The robot's body cover comes in two halves of 3 mm PC-ABS, and each half is held at the top by two screws that come down through an aluminium deck. Design what they screw into, inside the cover. No fixing may show outside.

Take the deck's underside as zero. At that level the screw's axis is 37.2 mm inboard of the cover's inner face, which leans inward by 3° as it rises. The deck is 6.35 mm thick with a 4.5 mm hole, and the screw is an M4, 12 mm long. Your part bears against the deck from below.

If someone drags the robot by its cover with 200 N, the half's two screws must take it all, 100 N each, outward or up and down: its two lower fixings are clips on upright pins, which slide freely up and down and snap off when pulled outward. The cover comes off for service many times. 400 parts a year.

With nothing allowed through the cover, the boss has to be bonded to its inside. ABS takes the same cement as PC-ABS, and at this number it is printed rather than moulded.

It is an arm 16 mm high whose back face is slanted by 3°, so that it lies flat on the leaning wall while the top stays level under the deck. It is 30 mm wide at the wall for glue area and narrows to 16 mm at the tip. A 5 mm hole takes a threaded M4 insert, because bare ABS threads would wear out with repeated service. About 7 mm of plastic remains on each side of it.

An up-and-down force of 100 N on a 38 mm arm gives 3.8 N·m at the wall, over 1,280 mm³: 3.0 MPa on the joint. A straight pull spreads over 480 mm² and makes 0.2 MPa.

CAD program (FreeCAD, mm):

```python
"""Body boss.

Z = 0 is its underside, 16 mm below the deck's underside. Y = 0 is the cover's inner face at that height, and Y points outward.
"""

from math import radians, tan
import FreeCAD as App
import Part
from FreeCAD import Vector

GLUE = 0.05
BODY_END_LEAN = 3
BOSS_W = 30
BOSS_H = 16
BODY_BOSS_REACH = 38


def lean_face(part, lean):
    """Slants the face at Y = 0 of the part in hand to the cover that it is bonded to."""
    x = -BOSS_W / 2 - 1
    low, high = -1, BOSS_H + 1
    slope = tan(radians(lean))
    points = [
        Vector(x, -GLUE - low * slope, low),
        Vector(x, 5, low),
        Vector(x, 5, high),
        Vector(x, -GLUE - high * slope, high),
    ]
    waste = Part.Face(Part.makePolygon(points + points[:1])).extrude(Vector(BOSS_W + 2, 0, 0))
    return part.cut(waste)


reach = BODY_BOSS_REACH
lean = BODY_END_LEAN

corners = [(BOSS_W / 2, 0), (-BOSS_W / 2, 0), (-BOSS_W / 2, -6), (-8, -reach - 8), (8, -reach - 8), (BOSS_W / 2, -6)]
points = [Vector(u, v, 0) for u, v in corners]
part = Part.Face(Part.makePolygon(points + points[:1])).extrude(Vector(0, 0, BOSS_H))
end_edges = [e for e in part.Edges if e.BoundBox.ZLength > BOSS_H / 2 and e.CenterOfMass.y < -reach - 7]
part = part.makeFillet(6, end_edges)
part = lean_face(part, lean)
part = part.cut(Part.makeCylinder(2.5, BOSS_H + 2, Vector(0, -reach, -1)))

result = part
Part.show(result)
```
